The fixed handle of a hand pump also houses its rubber oil bladder, and must unscrew by hand for topping up once it is unlocked. Behind the pump's shoulder, from which all lengths count, the pump has an M39 x 1.5 outside thread from 3 to 12 mm and a 33 mm land to 19.5 mm; the bladder follows, 35.5 mm over its crimp ring and 35 mm over its body, rounds off toward 103 mm, and its 11 mm stopper ends at 114 mm. A rubber grip with a 32 mm bore covers the last 113 mm, to an end at 244 mm, where a 27.5 mm felt filter lets air in and out; a thumb lever lands on the outside, 21.5 mm from the axis, up to 35 mm back, and a hand puts 300 N on the grip at 190 mm. We need 2,000 a year at low cost.

Bending is small. At the thread, 300 N x 190 mm is 57 Nm, and the thinnest section there, 43 mm outside and 39.5 mm inside, carries 25 MPa. Aluminium 6061-T6 is ample and keeps the tool light.

The outside is 43 mm where the thumb lever lands and tapers to 32 mm for the grip, between 94 and 114 mm, with 25 mm blends. The front is bored to 37 mm, which leaves 0.75 mm round the crimp ring and 1 mm round the bladder. From 93 to 114 mm the bore narrows round the bladder's end, and the rest stays at 27 mm, a press fit for the felt.

Swaging a thin tube would save metal but needs its own tools. At this volume the handle is turned and bored from thick tube, then powder coated with the thread masked.

An M4 set screw 17 mm from the front presses on the pump's plain land, so locking never marks the thread. To unlock the handle, back the screw out three turns, or 2.1 mm: the crimp ring stands 1.25 mm higher than the land and would catch a screw that is merely slack.

The part in FreeCAD (millimetres):

```python
"""Handle."""

import FreeCAD as App
import Part
from FreeCAD import Vector

BREAK = 0.5
PITCH = 1.5
RELIEF_W = 3
LOCK_M = 4
HANDLE_X = 24
TAIL_THREAD = 39
TAIL_THREAD_L = 12
HANDLE_D, HANDLE_TAPER_AT, HANDLE_TAPER_L, HANDLE_BLEND_R, HANDLE_END_D = 43, 94, 20, 25, 32
HANDLE_BORE, HANDLE_BORE_L, HANDLE_END_BORE = 37, 93, 27  # bored from thick tube instead of swaged
HANDLE_LOCK_AT = 17  # with this set screw backed out three turns, the handle unscrews by hand for topping up
GRIP_X = 155
GRIP_L = 117
GRIP_END_T = 4
GRIP_FLOOR_X = GRIP_X + GRIP_L - GRIP_END_T
HANDLE_L = GRIP_FLOOR_X - HANDLE_X


def turned(*corners):
    """A solid about Z from the corners (diameter, z) of its half section."""
    points = [Vector(d / 2, 0, z) for d, z in corners]
    return Part.Face(Part.makePolygon(points + points[:1])).revolve(Vector(0, 0, 0), Vector(0, 0, 1), 360)


def rims(part, d, z):
    """The round edges of diameter d at height z."""
    return [e for e in part.Edges if isinstance(e.Curve, Part.Circle)
            and abs(2 * e.Curve.Radius - d) < 1e-3 and abs(e.Curve.Center.z - z) < 1e-3]


def core_d(d):
    return d - 1.1 * PITCH


thread_l, taper_end = TAIL_THREAD_L - 1, HANDLE_TAPER_AT + HANDLE_TAPER_L
seat = thread_l + RELIEF_W
handle = turned((TAIL_THREAD, 0), (HANDLE_D, 0), (HANDLE_D, HANDLE_TAPER_AT), (HANDLE_END_D, taper_end), (HANDLE_END_D, HANDLE_L), (HANDLE_END_BORE, HANDLE_L),
                (HANDLE_END_BORE, taper_end), (HANDLE_BORE, HANDLE_BORE_L), (HANDLE_BORE, seat + 0.5), (core_d(TAIL_THREAD), seat),
                (TAIL_THREAD + 0.5, seat), (TAIL_THREAD + 0.5, thread_l), (TAIL_THREAD, thread_l))
handle = handle.makeFillet(HANDLE_BLEND_R, rims(handle, HANDLE_D, HANDLE_TAPER_AT) + rims(handle, HANDLE_END_D, taper_end))
handle = handle.makeChamfer(BREAK, rims(handle, HANDLE_END_D, HANDLE_L) + rims(handle, HANDLE_D, 0))

# the set screw's tapped hole, through one wall
lock_hole = Part.makeCylinder(LOCK_M / 2, 1 + 5.5, Vector(0, HANDLE_D / 2 + 1, HANDLE_LOCK_AT), Vector(0, -1, 0))

result = handle.cut(lock_hole)
Part.show(result)
```
